Rear cover of a 180 V DC motor: it carries the rear bearing and both brushes, and earths the frame. 10,000 a year, one a motor. Sizes in mm from the motor axis (front view, x right, y up) and rearward from the tube's shoulder.

- Tube: 86 outside; spigot 81.92 × 3, notched 2.5 wide for the cover's 2 mm index pin at radius 39.8, 15° below +x.
- Bearing 30 × 9, front at 29, 1.5 wave washer behind.
- Brush holders on ±x at 17.5: 17.4 shanks, 19.5 heads from radius 41 to 47.5, M3 locking screws at radius 38.
- M5 bolts at (0, ±33.5), washers at 36.3.
- Leads: 12 mm hole at 17, 14° right of top; M4 earth screw at (−18, −23), depth 30; ties in 4 × 5 holes, behind the lead hole and at (−15, 26).
- M4 box screws at 8, 50° either side of top.

Room: 140 square, 76 long.

Bearing, brushes and index pin must keep their places relative to each other, so one A380 die casting carries them all. Its walls are 3.2 mm, with 0.5 mm of stock on the joint face and in the bearing seat.

Such a wall is too thin to steady a brush holder. Inside, it is thickened to a flat 35 mm from the axis. That guides each shank over about 6 mm and has depth enough for the locking screw and the index pin. Smaller pads give the box screws 4.7 mm of thread.

Outside, a U-shaped guard surrounds each holder and stands about 0.5 mm proud of it, so a knock lands on aluminium, while the brush can still be reached.

The bearing seat is 11 mm deep: 9 mm for the bearing, 1.5 mm for the wave washer and 0.5 mm to spare. The bolt heads sit in notches 7 mm deep; washer and head take 6 mm, so nothing stands out behind. The earth screw and ties have bosses that rise from the floor.

CAD program (CadQuery, mm):

```python
"""End bell. z = 0 is the tube's shoulder, and rearward is -z; x and y are as in the brief.

BELL_X, REAR_X and REAR_BALL_X are places along the whole motor; only their differences count here.
"""

import math
import cadquery as cq

DRAFT = 1.5
CORE_DRAFT = 3
STOCK = 0.5
CAST_FILLET = 1
BALL_FIT = 0.01
LEAD_IN, LEAD_IN_ANGLE = 1, 30  # at the mouth of the bearing seat
WALL = 4
TUBE_D = 86
BELL_X = -244
REAR_X = -287.3
REGISTER_L = 3.5
STEP_D = 82
NOTCH_W, NOTCH_DEPTH, NOTCH_R, NOTCH_CORNER = 19, 7, 27.5, 2
GUARD_R, GUARD_W, GUARD_L, GUARD_POCKET_R = 48.5, 32, 33.5, 13.8
BRUSH_Z = -17.5
HOLDER_SEAT_R = 41
HOLDER_SEAT_D = 20
SHANK_D = 17.5
SET_SCREW_R = 38
SET_SCREW_D = 3
PIN_R = 39.8
PIN_ANGLE = -15
PIN_D = 2
PIN_DEPTH = 7.5
BOX_SCREW_Z, BOX_SCREW_ANGLE, GROMMET_Z, GROMMET_ANGLE = -8, 50, -17, 14  # angles from the top
GROMMET_HOLE = 12
GROMMET_BORE = 8
TIE_Z = -7.7
TIE_H, TIE_HOLE, TIE_HOLE_DEPTH, TIE_BOSS_D = 5, 4, 5, 9  # push-mount ties hold the leads TIE_H over bosses in the bell
PAIR_TIE_R = 30
PAIR_TIE_ANGLE = 120
PAIR_TIE_Z = -34.5
BELL_WALL, BRUSH_FLAT, SCREW_FLAT = 3.2, 35, 38.3  # the flats are pads inside the bell
M4, M4_DRILL, BOX_SCREW_L, TAP_ROOM = 4, 3.3, 6, 1.5
EARTH_AT = (-18, -23)
EARTH_Z = -30
EARTH_BOSS_D = 9
EARTH_THREAD = 8.5
BOLT_R = 33.5
BOLT_HOLE = 5.5
BOLTS = [(0, BOLT_R), (0, -BOLT_R)]
SET_SCREWS = [(-SET_SCREW_R, 0), (SET_SCREW_R, 0)]
BELL_L = BELL_X - REAR_X
REAR_BALL_OD = 30  # 6200
BALL_W = 9
REAR_BALL_X = -273
WAVE_H = 1.5
BELL_BOSS_Z = REAR_BALL_X - BELL_X + 0.5
BELL_SEAT_Z = REAR_BALL_X - BELL_X - BALL_W - WAVE_H


def tan(degrees):
    return math.tan(math.radians(degrees))


def polar(r, angle):
    return r * math.cos(math.radians(angle)), r * math.sin(math.radians(angle))


PIN_AT = polar(PIN_R, PIN_ANGLE)


def rod(d, z0, z1, draft=0, at=(0, 0, 0), axis=(0, 0, 1)):
    """A round from z0 to z1 along the axis through a point; with draft it narrows from d at z0."""
    length = abs(z1 - z0)
    axis = cq.Vector(axis).normalized()
    start = cq.Vector(at) + axis * z0
    direction = axis * math.copysign(1, z1 - z0)
    if draft:
        solid = cq.Solid.makeCone(d / 2, d / 2 - length * tan(draft), length, start, direction)
    else:
        solid = cq.Solid.makeCylinder(d / 2, length, start, direction)
    return cq.Workplane(obj=solid)


def bored_seat(d, mouth, floor):
    lead_in = rod(d + 2 * LEAD_IN * tan(LEAD_IN_ANGLE), mouth, mouth + math.copysign(LEAD_IN, floor - mouth), LEAD_IN_ANGLE)
    return rod(d, mouth, floor).union(lead_in)


def bell_wall(angle, z):
    """A point on the outside of the bell at an angle from the top, and the outward direction there."""
    r = TUBE_D / 2 - (STOCK - z) * tan(DRAFT)
    return cq.Vector(*polar(r, 90 - angle), z), cq.Vector(*polar(1, 90 - angle), -tan(DRAFT)).normalized()


def guard_pocket():
    """The U-shaped room round a brush holder, open toward the tube."""
    return (
        cq.Workplane("YZ", origin=(GUARD_R, 0, BRUSH_Z))
        .center(0, GUARD_L / 2)
        .slot2D(GUARD_L + 2 * GUARD_POCKET_R, 2 * GUARD_POCKET_R, 90)
        .extrude(BRUSH_FLAT - GUARD_R, taper=CORE_DRAFT)
    )


def holder_core(side):
    """The seat for a brush holder's head, and the cored hole for its shank."""
    at, axis = (0, 0, BRUSH_Z), (side, 0, 0)
    seat = rod(HOLDER_SEAT_D, TUBE_D / 2, HOLDER_SEAT_R, CORE_DRAFT, at, axis)
    return seat.union(rod(SHANK_D - STOCK, HOLDER_SEAT_R, BRUSH_FLAT - BELL_WALL, CORE_DRAFT, at, axis))


def bolt_notches(z, wall=0):
    """The recesses for the heads of the through bolts, with a wall round them."""
    outline = cq.Sketch().rect(NOTCH_W + 2 * wall, TUBE_D).vertices().fillet(NOTCH_CORNER + wall)
    notch = (
        cq.Workplane("XY", origin=(0, NOTCH_R - wall + TUBE_D / 2, z))
        .placeSketch(outline)
        .extrude(NOTCH_DEPTH, taper=CORE_DRAFT)
    )
    return notch.union(notch.mirror("XZ"))


def tie_seats():
    """The tops of the two tie bosses: one behind the lead hole, one beyond the through bolt."""
    wall, outward = bell_wall(GROMMET_ANGLE, GROMMET_Z)
    sleeve = wall + outward * TIE_Z
    return (sleeve - cq.Vector(0, 0, GROMMET_BORE / 2 + TIE_H),
            cq.Vector(*polar(PAIR_TIE_R, PAIR_TIE_ANGLE), PAIR_TIE_Z))


def bell_room():
    """The inside of the bell, as the core forms it."""
    floor = BELL_WALL - BELL_L
    room = rod(TUBE_D - 2 * BELL_WALL, STOCK, floor, DRAFT)
    for angle, flat in ((0, BRUSH_FLAT), (180, BRUSH_FLAT), (90 - BOX_SCREW_ANGLE, SCREW_FLAT), (90 + BOX_SCREW_ANGLE, SCREW_FLAT)):
        pad = (
            cq.Workplane("YZ")
            .rect(2 * TUBE_D, 2 * TUBE_D)
            .extrude(TUBE_D)
            .rotate((0, 0, 0), (0, 1, 0), DRAFT)
            .translate((flat, 0, STOCK))
            .rotate((0, 0, 0), (0, 0, 1), angle)
        )
        room = room.cut(pad)
    room = room.cut(bolt_notches(floor, BELL_WALL))
    room = room.cut(rod(REAR_BALL_OD + 2 * WALL, floor, BELL_BOSS_Z, CORE_DRAFT))
    room = room.cut(rod(EARTH_BOSS_D, floor, EARTH_Z, CORE_DRAFT, at=EARTH_AT))

    sleeve_tie, pair_tie = tie_seats()
    tie_r = math.hypot(sleeve_tie.x, sleeve_tie.y)
    rib = (
        cq.Workplane("XY", origin=(*polar((tie_r + TUBE_D / 2) / 2, 90 - GROMMET_ANGLE), floor))
        .slot2D(TUBE_D / 2 - tie_r + TIE_BOSS_D, TIE_BOSS_D, 90 - GROMMET_ANGLE)
        .extrude(sleeve_tie.z - floor, taper=CORE_DRAFT)
    )
    room = room.cut(rib)
    room = room.cut(rod(TIE_BOSS_D, floor, pair_tie.z, CORE_DRAFT, at=(pair_tie.x, pair_tie.y)))
    room = room.faces("<Z").edges().fillet(CAST_FILLET)
    return room.union(rod(REAR_BALL_OD - 2 * STOCK, BELL_BOSS_Z, BELL_SEAT_Z + STOCK, DRAFT))


def bell_casting():
    casting = (
        cq.Workplane("XY", origin=(0, 0, STOCK))
        .rect(2 * GUARD_R, GUARD_W)
        .extrude(-GUARD_L - STOCK, taper=DRAFT)
        .edges("not (>Z or |Y)")
        .fillet(CAST_FILLET)
    )
    pocket = guard_pocket()
    casting = casting.cut(pocket).cut(pocket.mirror("YZ"))
    casting = casting.union(rod(TUBE_D, STOCK, -BELL_L, DRAFT))
    casting = casting.faces("<Z").edges().fillet(CAST_FILLET)
    casting = casting.cut(bolt_notches(-BELL_L))
    casting = casting.cut(bell_room())
    for side in (1, -1):
        casting = casting.cut(holder_core(side))
    return casting


part = bell_casting()
part = part.cut(rod(3 * GUARD_R, 0, STOCK))
part = part.cut(rod(STEP_D, 0, -REGISTER_L))
part = part.cut(bored_seat(REAR_BALL_OD + BALL_FIT, BELL_BOSS_Z, BELL_SEAT_Z))
for point in SET_SCREWS:
    part = part.cut(rod(SET_SCREW_D, -REGISTER_L, BRUSH_Z, at=point))
part = part.cut(rod(PIN_D, -REGISTER_L, -REGISTER_L - PIN_DEPTH, at=PIN_AT))
for point in BOLTS:
    part = part.cut(rod(BOLT_HOLE, BELL_BOSS_Z, -BELL_L, at=point))
part = part.cut(rod(M4, EARTH_Z, EARTH_Z - EARTH_THREAD, at=EARTH_AT))
part = part.cut(rod(M4_DRILL, EARTH_Z, EARTH_Z - EARTH_THREAD - TAP_ROOM, at=EARTH_AT))
for seat in tie_seats():
    part = part.cut(rod(TIE_HOLE, 0, -TIE_HOLE_DEPTH, at=seat))
for side in (1, -1):
    part = part.cut(rod(SHANK_D, GUARD_R, BRUSH_FLAT - BELL_WALL, at=(0, 0, BRUSH_Z), axis=(side, 0, 0)))
    wall, outward = bell_wall(side * BOX_SCREW_ANGLE, BOX_SCREW_Z)
    part = part.cut(rod(M4, 1, -BOX_SCREW_L, at=wall, axis=outward))
wall, outward = bell_wall(GROMMET_ANGLE, GROMMET_Z)
part = part.cut(rod(GROMMET_HOLE, 1, -2 * BELL_WALL, at=wall, axis=outward))

result = part
```
